This is the front bodywork of a toy sports car, 100,000 a year, used indoors and knocked against furniture; all sizes are from the floor under the front axle. It covers front tyres 68 mm across and 22 mm wide, 144 mm apart between their middles, which steer 20 degrees, and it sits on a splitter 22 mm up and on four chassis posts: 47 mm ahead of the axle, 25 mm out, 53 mm high, and 14 mm behind it, 33 mm out, 68 mm high. Screws of 2.6 mm come up through the posts into 5.4 mm bosses of a separate bonnet, which end 1.6 mm above the posts; two headlamp lenses 1.2 mm thick stand 0.4 mm proud between 36 and 70 mm out, the bonnet's grille opening shows the skin behind it, the doors begin 69 mm behind the axle, and the canopy, which lifts, begins 23 mm behind it in the middle and 65.5 mm behind it where it meets the doors.

A large curved shell that takes knocks suits ABS, injection moulded with a 2 mm skin. The side faces lean a little over 1 degree, so that it draws upward.

The wheel arches have a 37 mm radius about the axle, which leaves 3 mm round the tyre when it points straight ahead. Four cups reach down from the skin to the posts. Each has a 1.6 mm floor with a 2.9 mm hole, so one screw clamps post, nose and bonnet together and the nose needs no threads of its own.

The lamp recesses are 0.8 mm deep, which leaves the lenses 0.4 mm proud. The intakes and the grille are blind diamond pockets and not open lattices: they hide the inside and leave no thin bars to break. In the intakes a 0.4 mm surround and 0.7 mm of mesh leave 0.9 mm of skin. Recesses and mesh face forward, across the mould's draw, so they need a slide at the front.

The part in build123d (millimetres):

```python
"""Nose."""

import math
from functools import cache
from itertools import accumulate
from build123d import *

CUT, KEEP = Mode.SUBTRACT, Mode.INTERSECT
DRAFT = 1  # degrees, on bosses, ribs and walls
SLOPE = math.tan(math.radians(DRAFT))
SKIN = 2  # wall of the body shells
SHUT_OFF = math.tan(math.radians(3.5))  # lean of the edges on which a mould's halves shut
FRONT_TYRE = 68
FRONT_Z = FRONT_TYRE / 2
NOSE = {0: [(-83, 6), (-81, 34), (-75, 50), (-64, 63), (-49, 73.5), (-30, 81.5), (-8, 86), (22, 86.5), (56, 78), (80, 52), (86, 6)],
        33: [(-74.5, 6), (-71.5, 34), (-65, 49), (-55.5, 60.5), (-43.5, 70), (-27.5, 78), (-8, 83), (22, 84.5), (55, 77), (79, 52), (85, 6)],
        52: [(-63, 6), (-60.5, 34), (-55.5, 49), (-48.5, 60.5), (-38.5, 70), (-25, 77.5), (-6, 82), (21, 83.5), (54, 77), (76, 52), (82, 6)],
        68: [(-51, 6), (-49.5, 34), (-46.5, 49), (-41.5, 60), (-33.5, 69.5), (-22, 76.5), (-5, 81), (20, 81.5), (47, 73), (64, 51), (68, 6)],
        77: [(-43.5, 6), (-42, 34), (-40, 48), (-36, 59), (-29, 68), (-19, 75), (-4, 79.5), (16, 78.5), (36, 68), (48, 48), (51, 6)],
        83: [(-38.5, 6), (-37.3, 34), (-35.5, 46), (-31.5, 56), (-25, 65), (-16, 72), (-3, 76), (13, 73.5), (27, 63), (35, 46), (37, 6)]}
NOSE_SIDE, NOSE_FOOT, SKIRT_Z, ARCH_R = 80.7, 22, 19, 37
NOSE_EDGE = [(21, 6, 88), (23, -20, 87), (29, -46, 85), (40, -55, 81.5), (50, -61, 76), (57, -66, 66), (61, -69, 53), (62.5, -70, 36), (63.5, -71, 10)]
GRILLE = (28.5, 25.5, 36.5)  # half width, bottom, top
INTAKE = [(-36.3, 23.6), (-37.8, 29), (-43, 34.2), (-53, 37.2), (-62, 38.5), (-66.5, 35.6), (-68.2, 29), (-68.2, 23.6)]  # from the front
MESH_PITCH, MESH_BAR, MESH_DEPTH = 3, 0.7, 0.7
RELIEF = 0.4  # depth of the intakes' surrounds, and height of the skirts' facets
SKIRT = [(38, 10), (39, 33), (41.5, 43), (70, 39), (70, 10)]  # the facet behind the front wheel, from the side
LAMP = [[(-36.2, 39.5), (-37, 47), (-39, 53.6)], [(-39, 53.6), (-52.5, 60.8), (-69.4, 68)], [(-70.3, 66.6), (-69.6, 58), (-68.3, 47)]]
LAMP_DEPTH = 0.8
CLEAR = 2.9
BOSS = 5.4
NOSE_POSTS, NOSE_SEAT = [(-47, 25, 53), (14, 33, 68)], 1.6  # x, y and top of the chassis posts


def fair(points, knots, steps):
    """Points at even steps on the spline through the given ones."""
    curve = Edge.make_spline(points, parameters=knots).geom_adaptor()
    return [Vector(curve.Value(knots[-1] * k / steps)) for k in range(steps + 1)]


def slab(rows, depth, inward, steps=28):
    """The solid behind the smooth face through rows of points, that face moved in by depth; it reaches along inward."""
    rows, inward = [[Vector(p) for p in row] for row in rows], Vector(inward)
    for _ in range(2):
        knots = [0, *accumulate(sum((row[k + 1] - row[k]).length for row in rows) / len(rows) for k in range(len(rows[0]) - 1))]
        rows = list(zip(*(fair(row, knots, steps) for row in rows)))

    def normal(i, j):
        along, across = rows[min(i + 1, steps)][j] - rows[max(i - 1, 0)][j], rows[i][min(j + 1, steps)] - rows[i][max(j - 1, 0)]
        return along.cross(across).normalized()

    depth *= math.copysign(1, normal(steps // 2, steps // 2).dot(inward))
    net = [[p + normal(i, j) * depth for j, p in enumerate(row)] for i, row in enumerate(rows)]
    return Solid.extrude(Face.make_surface_from_array_of_points(net, tol=0.02, min_deg=3, max_deg=5), inward)


def outline(*runs):
    """A closed face from points and from lists of points, which become splines; lines fill the gaps."""
    runs = [[Vector(p) for p in run] if isinstance(run, list) else [Vector(run)] for run in runs]
    edges = []
    for run, after in zip(runs, runs[1:] + runs[:1]):
        edges += [Edge.make_spline(run)] if len(run) > 1 else []
        edges += [Edge.make_line(run[-1], after[0])] if (run[-1] - after[0]).length > 1e-6 else []
    return Face(Wire(edges))


def from_side(face, y0=-110, y1=110):
    return Solid.extrude(Pos(0, y0, 0) * Plane.XZ.location * face, (0, y1 - y0, 0))


def from_front(face, x0=-110, x1=-20):
    return Solid.extrude(Pos(x0, 0, 0) * Plane.YZ.location * face, (x1 - x0, 0, 0))


def box(x0, x1, y0, y1, z0, z1):
    return Solid.make_box(abs(x1 - x0), abs(y1 - y0), abs(z1 - z0), Plane((min(x0, x1), min(y0, y1), min(z0, z1))))


def other(shape):
    """The shape on the other side of the car."""
    return shape.mirror(Plane.XZ)


def rod(x, y, z0, z1, d):
    return Solid.make_cylinder(d / 2, abs(z1 - z0), Plane((x, y, min(z0, z1))))


def cone(x, y, z0, z1, d, slope=SLOPE):
    """A drafted boss or core: d across at its tip z1, wider toward z0."""
    return Solid.make_cone(d / 2 + slope * abs(z1 - z0), d / 2, abs(z1 - z0), Plane((x, y, z0), z_dir=(0, 0, z1 - z0)))


def between_sides(half_width, foot):
    """All between two drafted side faces, above the height foot."""
    top = half_width - 130 * SLOPE * 1.2
    return from_front(outline((-half_width, foot), (half_width, foot), (top, foot + 130), (-top, foot + 130)), -120, 300)


def lipped(inside):
    """The room under a wing, rounded where the wing meets the lip of its wheel arch."""
    creases = inside.edges().filter_by(lambda edge: edge.geom_type != GeomType.LINE and all(abs((edge @ t).Y) > NOSE_SIDE - 3 * SKIN for t in (0, 0.5, 1)))
    return inside.solid().fillet(SKIN / 2, creases)


def arch(x, half, high, z):
    """A wheel opening from the side: half an ellipse on drafted legs."""
    bow = [(x - half * math.cos(a), z + high * math.sin(a)) for a in (math.radians(d) for d in range(4, 177, 4))]
    foot = bow[-1][0] - x + (bow[-1][1] + 5) * SHUT_OFF
    return outline(bow, (x + foot, -5), (x - foot, -5))


@cache
def nose_body(depth):
    rows = [[(x, y, z) for x, z in NOSE[abs(y)]] for y in sorted({s * y for y in NOSE for s in (-1, 1)})]
    return slab(rows, depth, (0, 0, -200), 44) & between_sides(NOSE_SIDE - depth, 12 - depth)


@cache
def nose_keep():
    """What lies ahead of the nose's rear edge, cut on a slant that is nearly square to the skin."""
    view = Plane((0, 0, 0), z_dir=(-0.2, -0.6, 0.75))
    flat = lambda points: [tuple(view.to_local_coords(Vector(p)))[:2] for p in points]
    face = view.location * outline(flat(NOSE_EDGE), *flat([(64, -90, -20), (-130, -130, -20), (-130, 60, 130), (19, 60, 130)]))
    half = Solid.extrude(face.translate(view.z_dir * -120), view.z_dir * 280) & box(-120, 120, -100, 0, 0, 120)
    return half + other(half)


def dimples(body, cells, view, depth):
    """Flat-floored pockets in the skin of body: cells are faces on the plane view, and are cut along its normal."""
    skin, tools = max(body.faces(), key=lambda face: face.area * (face.center().Z > 30)), []
    for cell in cells:
        cell = view.location * cell
        spot, normal = max(skin.find_intersection_points(Axis(cell.center(), view.z_dir)), key=lambda hit: hit[0].dot(view.z_dir))
        normal *= math.copysign(1, normal.dot(view.z_dir))
        floor = [v - view.z_dir * ((v - spot).dot(normal) + depth) / normal.dot(view.z_dir) for v in (edge @ 0 for edge in cell.outer_wire().order_edges())]
        tools.append(Solid.extrude(Face(Wire.make_polygon(floor)), view.z_dir * 5))
    return tools


AHEAD = Plane((0, 0, 0), x_dir=(0, -1, 0), z_dir=(-1, 0, 0))  # seen from the front, with x to the car's left


def mesh_cells(corners):
    """The diamonds of a grille inside an outline (y, z) on the left half."""
    region, high = outline(*[(-y, z) for y, z in corners]), (MESH_PITCH - MESH_BAR) / 2
    edge, wide = region.bounding_box(), high * 4 / 3
    spots = [(i * MESH_PITCH / 1.5, j * MESH_PITCH / 2) for i in range(int(edge.min.X / MESH_PITCH * 1.5), int(edge.max.X / MESH_PITCH * 1.5) + 2)
             for j in range(int(edge.min.Y / MESH_PITCH * 2), int(edge.max.Y / MESH_PITCH * 2) + 2) if (i + j) % 2]
    cells = [outline((y - wide, z), (y, z - high), (y + wide, z), (y, z + high)) & region for y, z in spots]
    return [cell.faces()[0] for cell in cells if cell and cell.area > 0.8]


def grille_corners(inner):
    return [(-GRILLE[0], GRILLE[1]), (inner, GRILLE[1]), (inner, GRILLE[2]), (-GRILLE[0], GRILLE[2])]


def lamp_face(play=0):
    face = outline(*LAMP)
    return face.scale(1 - play / 10, about=face.center()) if play else face


def nose_under():
    """The wheel arches and all below the nose's lower edge."""
    return from_side(arch(0, ARCH_R, ARCH_R, FRONT_Z)) + from_side(outline((-120, -5), (120, -5), (120, SKIRT_Z - 8), (55, SKIRT_Z), (30, NOSE_FOOT), (-120, NOSE_FOOT)))


def nose_behind():
    """What lies behind the skirts, whose inner edges lean for the mould to shut on them."""
    x, z = NOSE_EDGE[-1][0] - 0.3, SKIRT_Z - 1.5
    return from_side(outline((x, z), (x - 60 * SHUT_OFF, z + 60), (120, z + 60), (120, z)))


def nose_cups(wall):
    """Pockets for the bonnet's bosses."""
    return [cone(x, -y, 95, z + NOSE_SEAT - wall, BOSS + 0.3 + 2 * wall) for x, y, z in NOSE_POSTS]


with BuildPart() as nose:
    add(nose_body(0) & box(-120, 120, -100, 0, 0, 120))
    add(nose_body(-RELIEF) & from_side(outline(*SKIRT), -100, -60))
    add(lipped(nose_body(SKIN)), mode=CUT)
    add(nose_under(), mode=CUT)
    add([cup & nose_body(SKIN / 2) for cup in nose_cups(NOSE_SEAT)])
    add(nose_cups(0) + [rod(x, -y, z - 1, z + 3, CLEAR) for x, y, z in NOSE_POSTS], mode=CUT)
    add(nose_keep(), mode=KEEP)
    add(nose_behind(), mode=CUT)
    add(from_front(lamp_face()) - nose_body(LAMP_DEPTH), mode=CUT)
    add(from_front(Face(outline(*INTAKE).outer_wire().offset_2d(MESH_BAR, kind=Kind.INTERSECTION))) - nose_body(RELIEF), mode=CUT)
    mirror(about=Plane.XZ)
    mesh = dimples(nose_body(0), mesh_cells(INTAKE), AHEAD, RELIEF + MESH_DEPTH) + dimples(nose_body(0), mesh_cells(grille_corners(-0.3)), AHEAD, MESH_DEPTH)
    add(mesh + [other(cell) for cell in mesh], mode=CUT)

result = nose.part
```
